Inside a PTFE bellows of 88 mm bore, which parts acid from compressed air, something must catch the bellows' head when the liquid line suddenly empties. Measured from the floor that the bellows' rim stands on, the head's underside is at 87 mm in mid-stroke and must land at 76 mm when cold; below, the base offers a round pocket that is 72 mm wide at 1 mm under the floor, widens to 72.8 mm at its flat bottom 5 mm under, and opens into a 56 mm drain. The load is 5.5 kN for a second or so when cold and 1.6 kN at 180 °C, in strong acids that may pick up no metal, and the folds around it must flush and drain freely; the yearly need is 400.

Only a fluoropolymer may stand in this liquid, so the stop is a plain PTFE tube, turned, 72.1 mm outside and 81 mm high. Its 56 mm bore lines up with the drain and leaves no ledge. The bellows clears it by 8 mm all round.

The foot is a dovetail, 0.1 mm larger than its pocket. Chilled, it is pushed past the mouth, which is 0.8 mm or 1.1% narrower than the foot; as it warms it grips. There is no screw, and no open gap to hold acid.

Two rows of four 12 mm windows let the line flush the folds. The lower row reaches 1 mm below the pocket's mouth, so no sill holds liquid back. The windows leave about 1230 mm² of section: 4.5 MPa at 5.5 kN, and 1.3 MPa in the hot case, when PTFE is soft.

The model, in OpenSCAD:

```openscad
// Bellows stop. Carries the bellows' head when the line empties while the air is still in; its windows flush and drain the folds.
// z = 0 is the foot's underside, on the pocket's bottom, 5 mm under the floor that the brief measures from.

$fn = 192;

EDGE = 0.5;
TIGHT = 0.1;
FLOOR_FALL = 1;
BELLOWS_H = 96;
HEAD_T = 9;
STOP_D = 72;
STOP_BORE = 56;
STOP_FOOT = 72.8;
STOP_SEAT = 5;
STOP_GROWTH = 1;
WINDOW_D = 12;
WINDOW_ROWS = [9, 67];
STROKE = 10;
STOP_H = STOP_SEAT + BELLOWS_H - HEAD_T - STROKE - STOP_GROWTH;

module body() {
    r = (STOP_D + TIGHT) / 2;
    foot = (STOP_FOOT + TIGHT) / 2;
    bore = STOP_BORE / 2;
    dovetail_h = STOP_SEAT - FLOOR_FALL;
    slope = atan2(foot - r, dovetail_h);

    rotate_extrude()
        polygon([
            [bore, 0],
            [foot - EDGE, 0],
            [foot - EDGE * sin(slope), EDGE * cos(slope)],  // chamfer measured along the dovetail
            [r, dovetail_h],  // dovetail
            [r, STOP_H - EDGE],
            [r - EDGE, STOP_H],
            [bore + EDGE, STOP_H],
            [bore, STOP_H - EDGE]
        ]);
}

// Each bore opens two opposed windows.
module windows() {
    for (a = [0, 90], z = WINDOW_ROWS)
        translate([0, 0, z])
            rotate([0, 90, a])
                cylinder(d = WINDOW_D, h = STOP_FOOT + 2, center = true);
}

difference() {
    body();
    windows();
}
```
